This part links the sliding carriage of a windshield actuator to the fork that lifts the screen.
1. It stands on a flat nylon face, 47 mm across the travel and 20 mm along it. The datum is the middle of that face.
2. Two 4 mm dowels stand 3 mm out of the face, 19.5 mm to each side on the cross centreline. They carry the thrust.
3. Four M4 × 30 screws enter from above on a 39 × 12 mm pattern, with 8 mm heads. The pieces and nuts below the face use 22 mm of their length.
4. The fork's bushed pin, 12 mm in diameter, lies across the travel, 25 mm above the face. The fork is 30 mm wide inside.
5. Load at the pin: 300 N at work, 670 N at most, along the travel in both directions.
6. It works in rain and road dust.
7. 15,000 are needed a year.

The load sits 25 mm above the face and pulls along the travel, so the neck between base and pin works in bending. I make it of three ribs, each 3.3 mm thick, under an 18 mm boss that is 29 mm long. They are 7 mm deep at the waist and widen towards both ends. Just below the waist, 670 N at a lever of 14.5 mm gives about 118 MPa, against a yield of 160 for A380.

Die casting suits ribs with open windows at 15,000 a year. The die parts across the middle of the ribs, so every rib and land narrows from there by 1.5 degrees. A core from below hollows the base and forms the screw holes, 4.3 mm at the top.

Only what locates is machined: the 12 mm bore, and two dowel holes of 4.03 mm, 4 mm deep. They are much closer than the screw holes, so the dowels take the thrust. The screw lands stand 7 mm high, within the 8 mm that the screws leave.

The part in build123d (millimetres):

```python
"""Carriage cap. y runs along the travel; the face it stands on is at z = 15.5, so the brief's datum is (0, 0, 15.5)."""

import math
from functools import cache
from build123d import *

DIE_DRAFT = 3
PRESS = 0.03
STOCK = 0.5
LEAD_IN = 0.4
CARRIAGE_W, CARRIAGE_L = 47, 20
CAP_Z = 15.5
LAND_Z = 22.5
BOSS_Z = 40.5
CAP_SCREW_PITCH, CAP_SCREW_HOLE = (39, 12), 4.3  # ISO 273 fine for M4
DOWEL_D = 4
DOWEL_HOLE_L = 4
LAND_X, ARCH_EDGE_Z, CAP_WALL, CAP_DRAFT, LAND_FALL = 13.5, 18.5, 3, 1.5, 0.12
CAP_RIB_PITCH, CAP_RIB_T, CAP_RIB_WAIST, CAP_RIB_FOOT, CAP_BLEND = 10.3, 3.3, 7, 13, 1.3
BOSS_D, BOSS_L, BOSS_BORE = 18, 29, 12  # the bore, 12 H8 for the linkage's bushed pin


def slope(angle):
    return math.tan(math.radians(angle))


def belt(*circles):
    """The face inside a belt laid anticlockwise round circles (x, y, radius); a negative radius is a hollow, none a corner."""
    circles = [(Vector(c[0], c[1]), c[2] if len(c) > 2 else 0) for c in circles]
    runs = []
    for (a, ra), (b, rb) in zip(circles, circles[1:] + circles[:1]):
        way = (b - a).normalized()
        normal = way.rotate(Axis.Z, -math.degrees(math.acos((ra - rb) / (b - a).length)))
        runs.append((a + normal * ra, b + normal * rb))
    edges = []
    for (start, end), (onward, _), (_, radius) in zip(runs, runs[1:] + runs[:1], circles[1:] + circles[:1]):
        edges.append(Edge.make_line(start, end))
        if radius:
            edges.append(Edge.make_tangent_arc(end, (end - start).normalized(), onward))
    return Face(Wire(edges))


def turned(*points):
    """A solid of revolution about z through points (radius, z) or (radius, z, edge radius)."""
    with BuildPart() as body:
        with BuildSketch(Plane.XZ) as section:
            Polygon(*[p[:2] for p in points], align=None)
            for r, z, radius in (p for p in points if len(p) > 2):
                fillet(section.vertices().sort_by_distance((r, z, 0))[0], radius)
        revolve(axis=Axis.Z)
    return body.part


def drafted(face, plane, height, draft):
    """A prism that narrows from the plane; a negative height goes against its normal."""
    face = face.faces()[0]
    face = face if face.normal_at().Z * height > 0 else -face
    return Solid.extrude_taper(plane * face, plane.z_dir * height, draft)


CAP_SCREWS = [(i * CAP_SCREW_PITCH[0] / 2, j * CAP_SCREW_PITCH[1] / 2) for i in (-1, 1) for j in (-1, 1)]
DOWELS = [(i * CAP_SCREW_PITCH[0] / 2, 0) for i in (-1, 1)]


def lozenge(x, width, length):
    """A plan that is widest on the cap's parting, which runs across its middle."""
    lean = length / 2 * slope(CAP_DRAFT)
    left, right = x - width / 2, x + width / 2
    return belt((left + lean, -length / 2), (right - lean, -length / 2), (right, 0), (right - lean, length / 2), (left + lean, length / 2), (left, 0))


def rib_blend(x, z, radius):
    """The fillets on both sides of a rib, where it meets a round whose axis lies along x at this height."""
    half, r, reach = CAP_RIB_T / 2 - 0.2, radius - 0.04, CAP_BLEND + 0.05
    return Pos(x, 0, z) * Rot(0, 90, 0) * turned((0, -half - reach), (r, -half - reach), (r, -half, CAP_BLEND), (r + reach, -half), (r + reach, half), (r, half, CAP_BLEND), (r, half + reach), (0, half + reach))


def cap_hollows():
    """What the core under the cap forms: the hollow below the arch and the four screw holes."""
    half, depth = LAND_X + 1, LAND_Z - CAP_Z - CAP_WALL - 0.6
    hollow = drafted(belt((-half + 3, -2, 3), (half - 3, -2, 3), (half - 3, 2, 3), (-half + 3, 2, 3)), Plane.XY.offset(CAP_Z), depth, 20)
    r, lean = CAP_SCREW_HOLE / 2, (LAND_Z - CAP_Z) * slope(DIE_DRAFT + 1)
    return [hollow, *[Pos(x, y) * turned((0, CAP_Z), (r + lean, CAP_Z), (r, LAND_Z), (0, LAND_Z)) for x, y in CAP_SCREWS]]


def boss_pin():
    r, reach = BOSS_BORE / 2 - STOCK / 2, BOSS_L / 2 + 1
    return Pos(0, 0, BOSS_Z) * Rot(0, 90, 0) * turned((0, 0), (r - reach * slope(DIE_DRAFT - 0.5), 0), (r, reach), (0, reach))


@cache
def cap_casting():
    half, waist_z, crest = CARRIAGE_L / 2, (LAND_Z + BOSS_Z - BOSS_D / 2) / 2 + 0.5, LAND_Z - 0.3
    arch_r = (half**2 + (crest - ARCH_EDGE_Z) ** 2) / (2 * (crest - ARCH_EDGE_Z))
    with BuildSketch(Plane.YZ) as neck:
        with BuildLine():
            side = ThreePointArc((CAP_RIB_FOOT / 2, ARCH_EDGE_Z + 1), (CAP_RIB_WAIST / 2, waist_z), (CAP_RIB_FOOT / 2 - 1, BOSS_Z - BOSS_D / 2 + 3))
            mirror(side, Plane.YZ)
            Line(side @ 0, (-(side @ 0).X, (side @ 0).Y))
            Line(side @ 1, (-(side @ 1).X, (side @ 1).Y))
        make_face()
    with BuildPart() as cap:
        with BuildSketch(Plane.YZ):
            with BuildLine():
                Polyline((-half, ARCH_EDGE_Z), (-half, CAP_Z), (half, CAP_Z), (half, ARCH_EDGE_Z))
                ThreePointArc((half, ARCH_EDGE_Z), (0, crest), (-half, ARCH_EDGE_Z))
            make_face()
        extrude(amount=LAND_X + 1, both=True)
        with BuildSketch(Plane.XY.offset(CAP_Z)):
            for side in (-1, 1):
                add(lozenge(side * (CARRIAGE_W / 2 + LAND_X) / 2, CARRIAGE_W / 2 - LAND_X + 0.4, CARRIAGE_L))
        extrude(amount=LAND_Z - CAP_Z)
        with BuildSketch(Plane.YZ):
            Polygon((-half, CAP_Z), (half, CAP_Z), (half, LAND_Z - LAND_FALL), (0, LAND_Z), (-half, LAND_Z - LAND_FALL), align=None)
        extrude(amount=CARRIAGE_W, both=True, mode=Mode.INTERSECT)
        for x in (-CAP_RIB_PITCH, 0, CAP_RIB_PITCH):
            rib = Solid.extrude(lozenge(x, CAP_RIB_T, CARRIAGE_L), (0, 0, BOSS_Z)) + rib_blend(x, crest - arch_r, arch_r) + rib_blend(x, BOSS_Z, BOSS_D / 2)
            add(Solid.extrude(Pos(-CARRIAGE_W / 2, 0, 0) * neck.sketch.face(), (CARRIAGE_W, 0, 0)) & rib)
        crown = BOSS_D / 2 * slope(CAP_DRAFT)
        add(Pos(0, 0, BOSS_Z) * Rot(0, 90, 0) * Rot(0, 0, 180) * turned((0, -BOSS_L / 2 - crown), (BOSS_D / 2, -BOSS_L / 2, 0.5), (BOSS_D / 2, BOSS_L / 2, 0.5), (0, BOSS_L / 2 + crown)))
        add([*cap_hollows(), boss_pin(), Rot(0, 0, 180) * boss_pin()], mode=Mode.SUBTRACT)
    return cap.part


with BuildPart() as cap:
    add(cap_casting())
    with Locations(Pos(0, 0, BOSS_Z) * Rot(0, 90, 0)):
        Cylinder(BOSS_BORE / 2, 2 * BOSS_L, mode=Mode.SUBTRACT)
    r = (DOWEL_D + PRESS) / 2
    for x, y in DOWELS:
        add(Pos(x, y, CAP_Z) * turned((0, 0), (r + LEAD_IN, 0), (r, LEAD_IN), (r, DOWEL_HOLE_L), (0, DOWEL_HOLE_L + r / slope(59))), mode=Mode.SUBTRACT)

result = cap.part
```
